An artificial thumb swings sideways through 45° on a bracket that this request covers. Take the swivel axis as x = 0 and the height of the drive cable as z = 0. The bracket turns on a fixed 3 mm pin between a lock plate at z −15 and a lug at z 11. At the ends of the swing its side meets a 4 mm dowel in the plate at x 12, and its tail meets a rail of the frame at x −7.6. A sprung lock pin stands in the plate at x 15 with a collar 2 mm long, and rises 2.3 mm to come free. Above the plate it has a 4.95 mm head, 5.5 mm long, and on that a 2.4 mm spigot, 3.9 mm long, inside its spring; its spring is 4 mm wide and 5.7 mm long.

The thumb's fork, 8.2 mm wide inside, hinges on a 2 mm pin at x 27, z −13. It flexes 65° and carries a 2 mm stop pin 5 mm from the hinge. A 0.8 mm cable under 167 N arrives over a 4.5 mm roller on the swivel pin and goes on to the thumb; a light return cord also starts here. A knock brings 6.5 N m round the swivel. 100 a year.

The thumb's fork sets the width, so the bracket is an 8 mm plate with 0.1 mm on each side. It is milled from 7075-T6 and hard anodised, because the lock pin slides and bears in it. The holes for the swivel pin, the hinge's bush and the roller's pin are plugged meanwhile: a coat of 0.03 mm closes a hole by 0.03 mm, which is all the play that the swivel pin has.

- **Lock bore:** reamed to 5.03 mm, with 1.5 mm of wall on each side. A 6.5 N m knock is 430 N at 15 mm. That averages 430 / (4.95 × 5.4) = 16 MPa and peaks near 85 MPa at the mouth. The bore's bottom seats the spring and ends the pin's travel.
- **Drive cable:** a slot at cable height leaves room for the swivel roller. A second roller, on a 2 mm pin at x 16, turns the cable up to the thumb in a slot that is open at the top for threading.
- **Thumb stops:** an arc slot, 2.2 mm wide, takes the stop pin and limits flexion to 67°: the 65° asked for, and 0.1 mm of play at each end.
- **Swivel:** the bracket is 25.9 mm high, which leaves 0.1 mm between plate and lug.

The part in CadQuery (millimetres):

```python
"""Thumb bracket. Swivels on the frame, and is locked by its sprung pin in one of the index plate's three seats."""

import math
import cadquery as cq

PRESS, RUN, BOND = -0.02, 0.03, 0.05  # on a hole's diameter: pressed pin, running pin, bonded pin
CORD = 0.8
THUMB_CABLE_Z = 100
IDLER_PIN = 2
LITTLE = 0.8  # scale of the return cord's groove
GROOVE = 2.4
GROOVE_CUTTER = {1: 22, LITTLE: 18}
JOINT_PIN = 2
GUIDE_PIN = 1.5
BUSH_D = 3.5
LEAD_IN = 0.3
CORD_GAP = 1  # where a cable passes between a pin and a core
SWIVEL_D = 3
SWIVEL_LUGS = ((77.5, 83), (111, 115.5))
ROLLER_WIDTH = 3
STEER_PIN = (7, 2.1, -3.5)
BRACKET_T, BRACKET_PLAY, BRACKET_BACK, BRACKET_TAIL = 8, 0.1, 3.5, (7.6, 4)
INDEX_R = 15
INDEX_PLATE = (2, 6.4, 9.4)
INDEX_RIM = 3.4
THUMB_PIVOT, THUMB_LOBE, THUMB_ANGLE, THUMB_RANGE = (27, -13), 7, 46, (-10, 55)
THUMB_CORE = ((27.3, -12.5), 4.3)  # centre and radius, for the return cable
THUMB_STOP_R = 5
THUMB_STOP_ANGLE = 195
NOSE_ROLLER, NOSE_SLOT = (16, (BUSH_D + CORD) / 2), 3.2  # the drive cable leaves the bracket under a roller, in a slot that is open to the top


def polar(r, angle, centre=(0, 0)):
    return centre[0] + r * math.cos(math.radians(angle)), centre[1] + r * math.sin(math.radians(angle))


def swept_disc(centre, core, disc, start, end):
    """What a slitting saw of that diameter takes as it goes round a core from one angle to another."""
    first, last = (polar(core + disc / 2, angle, centre) for angle in (start, end))
    ends = [polar(core + reach, angle, centre) for angle in (start, end) for reach in (0, disc)]
    return (
        cq.Workplane("XZ")
        .moveTo(*ends[0])
        .threePointArc(polar(core, (start + end) / 2, centre), ends[2])
        .threePointArc(polar(disc / 2, end + 90, last), ends[3])
        .threePointArc(polar(core + disc, (start + end) / 2, centre), ends[1])
        .threePointArc(polar(disc / 2, start - 90, first), ends[0])
        .close()
    )


def groove_width(k):
    return round(GROOVE * k + 0.05, 1)


THUMB_GROOVE = (-100, 40)
INDEX_FACE = SWIVEL_LUGS[0][1] + INDEX_PLATE[0] - THUMB_CABLE_Z
BRACKET_LOW, BRACKET_HIGH = INDEX_FACE + BRACKET_PLAY, SWIVEL_LUGS[1][0] - THUMB_CABLE_Z
NOSE_Y = STEER_PIN[1] - (GUIDE_PIN + CORD) / 2
RETURN_ANCHOR = (THUMB_PIVOT[0], THUMB_CORE[0][1] - THUMB_CORE[1] - CORD_GAP - GUIDE_PIN / 2)
STOP_SLOT = [THUMB_STOP_ANGLE - THUMB_ANGLE + angle for angle in THUMB_RANGE]

lobe = [polar(THUMB_LOBE, angle, THUMB_PIVOT) for angle in (250, 0, 85)]
tail, tail_top = -BRACKET_TAIL[0], BRACKET_LOW + BRACKET_TAIL[1]
part = (
    cq.Workplane("XZ")
    .moveTo(*lobe[0])
    .threePointArc(lobe[1], lobe[2])
    .lineTo(21.3, -5)
    .lineTo(19.5, 4.5)
    .lineTo(4, BRACKET_HIGH)
    .lineTo(-BRACKET_BACK, BRACKET_HIGH)
    .lineTo(-BRACKET_BACK, tail_top)
    .lineTo(tail, tail_top)
    .lineTo(tail, BRACKET_LOW)
    .lineTo(INDEX_R + INDEX_RIM + 0.5, BRACKET_LOW)
    .close()
    .extrude(BRACKET_T / 2, both=True)
)
for x, z in ((21.3, -5), (-BRACKET_BACK, tail_top)):
    part = part.edges(cq.selectors.NearestToPointSelector((x, 0, z))).fillet(1.7)

# room for the drive cable and the roller that turns it
cable_room = cq.Workplane("XZ").slot2D(2 * NOSE_ROLLER[0] - 4, ROLLER_WIDTH + 0.4).extrude(BRACKET_T, both=True)
window = (
    cq.Workplane("XZ", origin=(7.2, 0, -8.6))
    .rect(7.4, 7.6)
    .extrude(BRACKET_T, both=True)
    .edges("|Y")
    .fillet(2)
)
stop_width = JOINT_PIN + 0.2
stop_slot = swept_disc(THUMB_PIVOT, THUMB_STOP_R - stop_width / 2, stop_width, *STOP_SLOT).extrude(BRACKET_T, both=True)
nose_slot = (
    cq.Workplane("XY", origin=(NOSE_ROLLER[0] + 5, NOSE_Y, -ROLLER_WIDTH / 2 - 0.2))
    .slot2D(2 * (BUSH_D + 4) + NOSE_SLOT, NOSE_SLOT)
    .extrude(BRACKET_HIGH)
)
groove = swept_disc(*THUMB_CORE, GROOVE_CUTTER[LITTLE], *THUMB_GROOVE).extrude(groove_width(LITTLE) / 2, both=True)
part = part.cut(cable_room).cut(window).cut(stop_slot).cut(nose_slot).cut(groove)

# holes along y; this plane's coordinates are (z, x)
cross = cq.Workplane("ZX", origin=(0, BRACKET_T / 2, 0))
part = (
    part.copyWorkplane(cross)
    .pushPoints([THUMB_PIVOT[::-1]])
    .cskHole(BUSH_D, BUSH_D + 2 * LEAD_IN, 90)
    .copyWorkplane(cross)
    .pushPoints([RETURN_ANCHOR[::-1]])
    .hole(GUIDE_PIN + BOND)
    .copyWorkplane(cross)
    .pushPoints([NOSE_ROLLER[::-1]])
    .hole(IDLER_PIN + PRESS)
)

# swivel
part = (
    part.copyWorkplane(cq.Workplane("XY", origin=(0, 0, BRACKET_HIGH)))
    .pushPoints([(0, 0)])
    .cskHole(SWIVEL_D + RUN, SWIVEL_D + 2 * LEAD_IN, 90)
)

# blind hole for the steering pin, with its drill's point
steer_d = GUIDE_PIN + BOND
steer_bore = (
    cq.Workplane("XZ", origin=(STEER_PIN[0], STEER_PIN[1], 0))
    .polyline([
        (0, BRACKET_HIGH),
        (steer_d / 2, BRACKET_HIGH),
        (steer_d / 2, STEER_PIN[2]),
        (0, STEER_PIN[2] - 0.3 * steer_d),
    ])
    .close()
    .revolve(360, (0, 0, 0), (0, 1, 0))
)

# reamed bore for the index pin; its point seats the spring and ends the pin's travel
index_d, index_sink, index_depth = 5 + RUN, 5 + 2 * LEAD_IN, 10.3
pilot_d, pilot_depth = round(index_d - 0.2, 1), index_depth + 0.6
index_bore = (
    cq.Workplane("XZ", origin=(INDEX_R, 0, BRACKET_LOW))
    .polyline([
        (0, -0.01),
        (index_sink / 2 + 0.01, -0.01),
        (index_d / 2, (index_sink - index_d) / 2),
        (index_d / 2, index_depth),
        (pilot_d / 2, index_depth),
        (pilot_d / 2, pilot_depth),
        (0, pilot_depth + 0.3 * pilot_d),
    ])
    .close()
    .revolve(360, (0, 0, 0), (0, 1, 0))
)

result = part.cut(steer_bore).cut(index_bore)
```
